This is the end piece of a flexible high-vacuum hose. It clamps to an ISO-K 100 port and carries the hose's tubular neck. Heights are from the seal face.

- Outside 130 mm, thickness 12 mm.
- Centring ring: recess 102 mm across, 4.5 mm deep.
- Claws hook behind a lip in the back face: outer wall at 125 mm, floor at 10 mm.
- A 3 mm wire ring sits in the rim at 6 mm.
- Neck: 304L tube, 110 mm outside, 100 mm bore, its end at 7.5 mm with a 0.5 mm outer chamfer. The bores must be flush.
- The joint to the neck must be gas-tight, with no pocket open to the vacuum, and carry 1,000 N of pull.
- Bake-out at 200 °C; washing with alcohol.
- 2,000 a year.

The standard sets the outline, so my choices concern the neck joint and the cutting. I use 304L, like the neck, so that the two fuse without filler. The ring is turned from hollow bar, which saves drilling out a 100 mm core. Seal face and recess are cut in one chucking to keep them true.

The neck drops into a 110.3 mm socket, loose enough for unturned tube of close tolerance, and stops on a shoulder at 7.5 mm. That leaves a 3 mm web above the recess, whose bore edge is welded to the neck from inside. The socket's crevice then opens to the air, not the vacuum. A weld 1 mm deep carries 1,000 N at about 3 MPa.

I run the claw groove inward to the socket instead of leaving a thin wall beside the neck. The socket, still 2.5 mm deep, locates the tube. Turned inside corners have a 0.4 mm radius, which the neck's chamfer clears.

CAD program (FreeCAD, mm):

```python
"""Flange. Seal face on z = 0, socket upward."""

import FreeCAD as App
import Part
from FreeCAD import Vector

BORE = 100
EDGE_BREAK = 0.3
CORNER_R = 0.4  # turned inside corners
FLANGE_D = 130
FLANGE_T = 12
RECESS_D = 102  # takes the centring ring's lip
RECESS_DEPTH = 4.5
CLAW_D = 125  # the claws hook in between this wall and the neck
CLAW_DEPTH = 2
WIRE_D = 3  # rim groove, for the wire ring of a bolt collar
RIM_CHAMFER = 0.5
SOCKET_FLOOR = 7.5  # from the seal face
NECK_D = 110
SOCKET_D = NECK_D + 0.3  # the flange takes the tube unturned


def ring_edges(shape, *places):
    """The circular edges at the given (diameter, height) places."""
    return [edge for edge in shape.Edges if isinstance(edge.Curve, Part.Circle) for d, z in places
            if abs(edge.Curve.Radius - d / 2) < 0.01 and abs(edge.Curve.Center.z - z) < 0.01]


claw_floor = FLANGE_T - CLAW_DEPTH
flange = Part.makeCylinder(FLANGE_D / 2, FLANGE_T)
flange = flange.cut(Part.makeCylinder(BORE / 2, FLANGE_T))
flange = flange.cut(Part.makeCylinder(RECESS_D / 2, RECESS_DEPTH))
flange = flange.cut(Part.makeCylinder(CLAW_D / 2, CLAW_DEPTH, Vector(0, 0, claw_floor)))
flange = flange.cut(Part.makeCylinder(SOCKET_D / 2, FLANGE_T - SOCKET_FLOOR, Vector(0, 0, SOCKET_FLOOR)))
flange = flange.cut(Part.makeTorus(FLANGE_D / 2, WIRE_D / 2, Vector(0, 0, FLANGE_T / 2)))

flange = flange.makeFillet(
    EDGE_BREAK, ring_edges(flange, *((FLANGE_D, (FLANGE_T + side * WIRE_D) / 2) for side in (-1, 1))))
flange = flange.makeFillet(
    CORNER_R, ring_edges(flange, (RECESS_D, RECESS_DEPTH), (SOCKET_D, SOCKET_FLOOR), (CLAW_D, claw_floor)))
flange = flange.makeChamfer(RIM_CHAMFER, ring_edges(flange, (FLANGE_D, 0), (FLANGE_D, FLANGE_T)))
flange = flange.makeChamfer(
    EDGE_BREAK,
    ring_edges(flange, (RECESS_D, 0), (BORE, RECESS_DEPTH), (SOCKET_D, claw_floor), (CLAW_D, FLANGE_T)))

result = flange
Part.show(result)
```
